In a solenoid vacuum valve, a thin tube round the moving plunger stands on this base. The base seals the tube to the valve and leads the magnet's flux from the coil's yoke into the plunger. Heights are from the top face of the flange that it stands on.

- That flange has a 26 mm bore, 3 deep, with a 26 x 1.5 O-ring in an open step at its mouth, 30.2 mm across and 1.15 deep.
- A bonnet presses down at 3 with 4,000 N. Its recess is 35 mm across, its bore 25.
- Tube: 20 mm inside, 21.45 outside, lower end at 20, joined helium tight.
- Plunger: 19.6 mm across, lower end at 3.5 when shut and 7.5 when open. It must not touch.
- Yoke: 4 mm thick from 10 to 14, with a 24 mm hole. The coil slides on from above; its bore narrows from 24 mm at 14 to 23.87 at 21.7, where it steps in.
- Vacuum inside, room air outside.
- 3,000 a year.

Flux has to pass through the base and vacuum touches it, so it is magnetic stainless 430, turned from annealed bar. Collar, bore, the tube's seat, register and sealing face are cut in one chucking, the last two with a grooving tool behind the flange before the piece is parted off. Register and sealing face place the base, so this keeps the tube in line with the plunger.

The flange is 34 mm across and 3 mm thick, and covers the O-ring's step. A 25.97 mm register centres the base. It is 2.7 mm deep in a 3 mm bore, so the sealing faces meet before it can bottom.

The collar is 23.9 mm across, a sliding fit in the yoke. It runs on above the yoke to 21, just short of the end of the coil's wide bore. Even when the valve is open, 12.5 mm of it faces the plunger, and the flux crosses over that whole length. Above the yoke it narrows to 23.5 mm, which clears the coil's narrowing bore.

The 20 mm bore continues the tube's inside and clears the plunger by 0.2 mm all round. The tube stands in a seat 21.5 mm across and 1 deep; the wall outside it is 1 mm, thin enough to weld to the tube.

The model, in FreeCAD:

```python
"""Tube base. z = 0 is the sealing face."""

import FreeCAD as App
import Part
from FreeCAD import Vector

EDGE = 0.3  # broken edges
LEAD_IN = 0.6  # where pieces are pushed together
BODY_Z = 80
TUBE_RING = (26, 1.5)
FIT = 0.03
TUBE_OD = 21.5
TUBE_ID = 20
TUBE_SINK = 1
BASE_D, BASE_T, REGISTER_H = 34, 3, 2.7  # the register stays off the floor of its bore
COLLAR_D, COLLAR_TIP_D, COLLAR_Z = 24, 23.5, 101  # the collar leads the flux in
SLIP = 0.1  # play of the coil on core and collar
CASE_Z = 88.5
SKIN = 1.5  # resin under and over the iron
YOKE_T = 4
YOKE_Z = CASE_Z + SKIN
BOBBIN_Z = YOKE_Z + YOKE_T


def section(points):
    """Half section of a round piece, from (diameter, height) points."""
    corners = [Vector(d / 2, 0, z) for d, z in points]
    return Part.Face(Part.makePolygon(corners + corners[:1]))


register, collar, step, top = TUBE_RING[0] - FIT, COLLAR_D - SLIP, BOBBIN_Z - BODY_Z, COLLAR_Z - BODY_Z
base = section([(TUBE_ID, LEAD_IN - REGISTER_H), (TUBE_ID + 2 * LEAD_IN, -REGISTER_H), (register - LEAD_IN, -REGISTER_H), (register, LEAD_IN - REGISTER_H),
                (register, 0), (BASE_D, 0), (BASE_D, BASE_T - EDGE), (BASE_D - 2 * EDGE, BASE_T), (collar, BASE_T), (collar, step),
                (COLLAR_TIP_D, step + LEAD_IN), (COLLAR_TIP_D, top), (TUBE_OD, top), (TUBE_OD, top - TUBE_SINK), (TUBE_ID, top - TUBE_SINK)])
base = base.revolve(Vector(0, 0, 0), Vector(0, 0, 1), 360)

result = base
Part.show(result)
```
